A floor-standing cabinet has a removable front grille held by magnets. This part carries the grille's weight and closes the notch in its lower edge. Datum: cabinet centre x = 0, grille front face y = 0, floor z = 0.
- Base skirt: flat vertical steel face at y = 16, from z = 38 to 66, with M4 tapped holes at x = ±50, z = 54.
- Grille: sheet from y = 0 to 1.2. Its notch has a level top edge at z = 45.4 from x = -163.5 to 163.5, and widens to ±166 at z = 38. That top edge must rest on this part.
- The grille pulls straight forward, so nothing may hook it.
- Load: 30 N downward, from the grille and a hand.
- A brake pedal sweeps below z = 38; stay above.
- Visible, indoors, wiped with damp cloths.
- 2,000 a year.

The load is small, so this can be one light bent sheet: 1.2 mm DC01, laser-cut, bent and powder-coated black against damp cloths.

The floor lies at z = 38 and runs from y = -1 to the skirt at y = 16, so the grille's full thickness is over it. Each end turns up to z = 45.4, and the notch's top edge rests on these two flanges. They stand at x = ±162, which leaves 1.5 mm a side for the grille to go on without scraping. There is no lip in front of it, so it pulls straight off.

At the back an upstand rises to z = 62 against the skirt, with two 4.5 mm holes for M4 screws. The load tips the ledge about the foot of that upstand: 30 N x 15.4 mm over 13.6 mm gives 34 N of pull, shared by two screws. End flanges and upstand stop short of each other, so the corners fold without tearing.

CAD program (build123d, mm):

```python
"""Ledge."""

from math import radians, sin, sqrt
from build123d import *

RIGHT, BACK, UP = Vector(1, 0, 0), Vector(0, 1, 0), Vector(0, 0, 1)
LEFT, FRONT, DOWN = -RIGHT, -BACK, -UP
CUT = Mode.SUBTRACT
LOW = (Align.CENTER, Align.CENTER, Align.MIN)
SIDES = (-1, 1)
HALF = 190.5
HEM = 38
DEPTH = 640
SKIN, SHEET, BASE_T = 1.2, 1.5, 2.5
DIMPLE = 2.7
FRAME = HALF - SKIN - DIMPLE
WALL_Y, REAR_Y = 72, DEPTH - SHEET  # bulkhead's front face, rear panel's inner face
BASE_Y = 16
SKIRT_Z = 54
SHELF_Z = 400
LIP_Y = 9
CLEAR = {3: 3.4, 4: 4.5, 5: 5.5, 6: 6.6}
CASTOR_H = 70
DECK = CASTOR_H + BASE_T
NOTCH_TOP = 45.4
LEDGE_HALF = 162
SLOPE_Z = 475
SLOPE = Plane((0, LIP_Y, SLOPE_Z), x_dir=RIGHT, z_dir=FRONT + UP)
ROW = 56
KEY_X = -116
SCREEN_DEEP = 8.5
KEY_BOARD_Z = -10
BOARD_T = 1.6
BOSS_DEEP, BOSS_ROW, BOSS_X = 26, 95, (-174, -72, 174)
SCREEN_BOSSES = [(s * 58, ROW + t * 30) for s in SIDES for t in SIDES]
KEY_BOSS_X = 17
TAKE_Z = 394
SPINDLE_Y = 36
SPINDLE_L = 300
JOURNAL_L = 5
MODULE = 1.5
GEAR_TEETH = 40
PINION_TEETH = 30
MESH_ANGLE = 18
GEAR_X = -SPINDLE_L / 2 - JOURNAL_L
PINION_AT = Vector(GEAR_X, SPINDLE_Y, TAKE_Z) + BACK.rotate(Axis.X, MESH_ANGLE) * MODULE * (GEAR_TEETH + PINION_TEETH) / 2
DRIVE = Plane(PINION_AT + RIGHT * 12, x_dir=UP, z_dir=LEFT)  # the gear motor's face
DRIVE_HOLES = [(s * 13.4, -0.75) for s in SIDES]
LEAF_T = 0.2
LEAF_ROOT = (63.5, 94)
LEAF_SCREW_Z = 84
TUBE_PITCH = 25.4
ROWS = 4
ROW_TUBES = 11
COIL = Vector(0, 123, 238)
COIL_SCREW_X = 145
COIL_SCREW_Z = 120
COIL_DEEP = COIL.Y - WALL_Y - SHEET
SHROUD_Y = 194
FAN_HOLES = 230
CIRCUIT = [COIL + Vector(0, ((ROWS - 1) / 2 - row) * sin(radians(60)), (-1) ** row * (k - (ROW_TUBES - 1.5) / 2)) * TUBE_PITCH
           for row in range(ROWS) for k in range(ROW_TUBES)]
PIPE_X = -170
STUB_X = -135
COMPRESSOR = Vector(-42, 400, DECK)
COMPRESSOR_FEET = [COMPRESSOR + (s * 62, t * 112, 0) for s in SIDES for t in SIDES]
EVAPORATOR = Vector(-120, 577.5, 237)
BOIL_IN, BOIL_OUT = (Vector(STUB_X, EVAPORATOR.Y - 21, EVAPORATOR.Z + s * 86) for s in SIDES)
HOT_TEE, COLD_TEE = (Vector(PIPE_X, y, BOIL_IN.Z) for y in (200, 510))
TEE_STOP, VALVE_STOP, LINK_L = 5, 13, 52
HOT_VALVE, EXPANSION = HOT_TEE + BACK * (TEE_STOP + LINK_L + VALVE_STOP), COLD_TEE + FRONT * (TEE_STOP + LINK_L + VALVE_STOP)
DRIER = Vector(PIPE_X, 362, CIRCUIT[-1].Z)
BRACKET_X = PIPE_X + 17
LUG_T = 2
VALVE_HOLES, CLIP_HOLE = [Vector(BRACKET_X - PIPE_X - LUG_T, s * 16, -14) for s in SIDES], Vector(BRACKET_X - PIPE_X - LUG_T, 0, 24)
MANIFOLD = Vector(106, REAR_Y, 465)
SUPPLY_DEEP = 55
MANIFOLD_HOLES = [Vector(s * 11, 0, t * 10) for s in SIDES for t in SIDES]
CASING_T = 42
COVER_T = 14
PUMP_PCD = 85
PORT_Z = 25
PUMP_BOLTS = [(s * PUMP_PCD / sqrt(8), t * PUMP_PCD / sqrt(8)) for s in SIDES for t in SIDES]
MOTOR_H, MOTOR_FEET = 71, [(s * 56, z) for s in SIDES for z in (-45, -135)]
PUMP = Plane((115, REAR_Y - SUPPLY_DEEP - PORT_Z, DECK + MOTOR_H), x_dir=LEFT, z_dir=BACK)
TANK_FEET = [Vector(x, y, SHELF_Z) for x in (85, 142) for y in (287, 390)]
BOARD = Vector(-98, 225, SHELF_Z - SHEET + 10)
BOARD_SIZE = (160, 120)
BOARD_HOLES = [(s * (BOARD_SIZE[0] / 2 - 5), t * (BOARD_SIZE[1] / 2 - 5)) for s in SIDES for t in SIDES]
SUPPLY = Vector(-128, 425, SHELF_Z)
RELAYS = [Vector(-45, y, SHELF_Z) for y in (440, 545)]
SPLASH_X = 4
M4 = "ISO7380 M4x6"
BASE_SEATS = [(y, SKIRT_Z) for y in (160, 490)]
WALL_SEATS, REAR_SEATS = ([(y, z) for z in (270, 480)] for y in (WALL_Y + 14, DEPTH - 14))
COIL_SEATS = [(s * COIL_SCREW_X, COIL.Z + t * COIL_SCREW_Z) for s in SIDES for t in SIDES]
SCREWS = {
    "Ledge screw": (M4, [(s * 50, BASE_Y - SKIN, SKIRT_Z) for s in SIDES], FRONT),
    "Bulkhead screw": (M4, [(s * 80, WALL_Y + 12, DECK + SHEET) for s in SIDES], UP),
    "Rear screw": (M4, [(s * 165, DEPTH, SKIRT_Z) for s in SIDES], BACK),
    "Shelf front screw": (M4, [(x, WALL_Y, 429) for x in (-60, 174)], FRONT),
    "Shelf rear screw": (M4, [(s * 165, DEPTH, SHELF_Z + 10) for s in SIDES], BACK),
    "Top screw": (M4, [(s * 130, DEPTH + SKIN, 540) for s in SIDES], BACK),
    "Left screw": (M4, [(-FRAME - SKIN, y, z) for y, z in BASE_SEATS + WALL_SEATS + REAR_SEATS], LEFT),
    "Right screw": (M4, [(FRAME + SKIN, y, z) for y, z in BASE_SEATS + WALL_SEATS + REAR_SEATS], RIGHT),
    "Condenser screw": (M4, [(x, WALL_Y, z) for x, z in COIL_SEATS], FRONT),
    "Shroud screw": (M4, [(x, COIL.Y + COIL_DEEP + SHEET, z) for x, z in COIL_SEATS], BACK),
    "Fan screw": ("ISO7380 M4x10", [(s * FAN_HOLES / 2, SHROUD_Y + 4, COIL.Z + t * FAN_HOLES / 2) for s in SIDES for t in SIDES], BACK),
    "Evaporator screw": (M4, [(EVAPORATOR.X - 18, DEPTH, EVAPORATOR.Z + s * 35) for s in SIDES], BACK),
    "Drive bracket screw": (M4, [(DRIVE.origin.X + dx, WALL_Y, 448) for dx in (10, 28)], FRONT),
    "Splash wall screw": (M4, [(SPLASH_X - 12, y, SHELF_Z + SHEET) for y in (140, 320, 610)], UP),
    "Relay screw": (M4, [p + (0, s * 30, 2) for p in RELAYS for s in SIDES], UP),
    "Tank screw": (M4, [p + DOWN * SHEET for p in TANK_FEET], DOWN),
    "Hatch screw": (M4, [(x, DEPTH + SKIN, z) for x, z in ((46, 100), (46, 190), (160, 212))], BACK),
    "Valve bracket screw": (M4, [(BRACKET_X + 16, p.Y, DECK + BASE_T) for p in (HOT_VALVE, DRIER, EXPANSION)], UP),
    "Valve screw": (M4, [p + hole for p in (HOT_VALVE, EXPANSION) for hole in VALVE_HOLES] + [DRIER + CLIP_HOLE], LEFT),
    "Manifold screw": ("ISO7380 M5x10", [MANIFOLD + p + BACK * SHEET for p in MANIFOLD_HOLES], BACK),
    "Compressor bolt": ("ISO4017 M6x35", [p + UP * 24 for p in COMPRESSOR_FEET], UP),  # set with thread locker
    "Motor bolt": ("ISO4017 M6x16", [PUMP.from_local_coords((x, 7 - MOTOR_H, z)) for x, z in MOTOR_FEET], UP),
    "Pump screw": ("ISO4762 M6x70", [PUMP.from_local_coords((x, y, CASING_T + COVER_T)) for x, y in PUMP_BOLTS], BACK),
    "Drive screw": ("ISO7045 M3x4", [DRIVE.from_local_coords((x, y, SHEET)) for x, y in DRIVE_HOLES], LEFT),
    "Supply screw": ("ISO7045 M3x4", [SUPPLY + (s * 38.5, t * 58.5, -SHEET) for s in SIDES for t in SIDES], DOWN),
    "Board screw": ("ISO7045 M3x6", [BOARD + (x, y, BOARD_T) for x, y in BOARD_HOLES], UP),
    "Fascia screw": ("TAPPING 3.5x13", [SLOPE.from_local_coords((x, BOSS_ROW, -BOSS_DEEP - SHEET)) for x in BOSS_X], -SLOPE.z_dir),
    "Screen screw": ("TAPPING 2.9x8", [SLOPE.from_local_coords((x, y, -SCREEN_DEEP - BOARD_T)) for x, y in SCREEN_BOSSES], -SLOPE.z_dir),
    "Key board screw": ("TAPPING 2.9x8", [SLOPE.from_local_coords((KEY_X + s * KEY_BOSS_X, ROW, KEY_BOARD_Z - BOARD_T)) for s in SIDES], -SLOPE.z_dir),
    "Tensioner screw": ("TAPPING 2.9x6.5", [(x, LEAF_ROOT[0] - LEAF_T, LEAF_SCREW_Z) for x in (-110, 0, 110)], FRONT),
}


def seat(at, way, x_dir=None):
    return Plane(at, x_dir=x_dir, z_dir=way).location


def rods(points, way, d, length, mode=Mode.ADD):
    with Locations(*[seat(p, way) for p in points]):
        Cylinder(d / 2, length, align=LOW, mode=mode)


def prism(plane, span, outline, mode=Mode.ADD):
    """An outline on XY, XZ or YZ, between two coordinates of the third axis."""
    way = Vector([abs(c) for c in plane.z_dir])
    if isinstance(outline, list):
        outline = Face(Wire.make_polygon(outline))
    extrude(Pos(way * min(span)) * plane.location * outline, abs(span[1] - span[0]), dir=way, mode=mode)


def fold(plane, span, line, t, r=None):
    """Sheet bent along a line, with the metal on the line's left and an inside radius r."""
    p = [Vector(q) for q in line]
    lefts = [UP.cross(b - a).normalized() for a, b in zip(p, p[1:])]
    far = [q + (a + b) * t / (1 + a.dot(b)) for q, a, b in zip(p, lefts[:1] + lefts, lefts + lefts[-1:])]
    with BuildSketch() as section:
        Polygon(*p, *far[::-1], align=None)
        for near, other, a, b in zip(p[1:], far[1:], lefts, lefts[1:]):
            for corner, outer in ((near, a.cross(b).Z > 0), (other, a.cross(b).Z < 0)):
                fillet(section.vertices().sort_by_distance(corner)[0], (r or t) + t * outer)
    prism(plane, span, section.sketch)


def shank(standard):
    return [float(n) for n in standard.split()[1].lstrip("M").split("x")]


def clearance(name, depth):
    standard, points, way = SCREWS[name]
    rods(points, -way, CLEAR.get(shank(standard)[0], shank(standard)[0] + 0.5), depth, CUT)


bend = 2 * SKIN
with BuildPart() as ledge:
    fold(Plane.XZ, (-1, BASE_Y - bend), [(-LEDGE_HALF, NOTCH_TOP), (-LEDGE_HALF, HEM), (LEDGE_HALF, HEM), (LEDGE_HALF, NOTCH_TOP)], SKIN)
    fold(Plane.YZ, (bend - LEDGE_HALF, LEDGE_HALF - bend), [(-1, HEM), (BASE_Y, HEM), (BASE_Y, SKIRT_Z + 8)], SKIN)
    clearance("Ledge screw", SKIN)

result = ledge.part
```
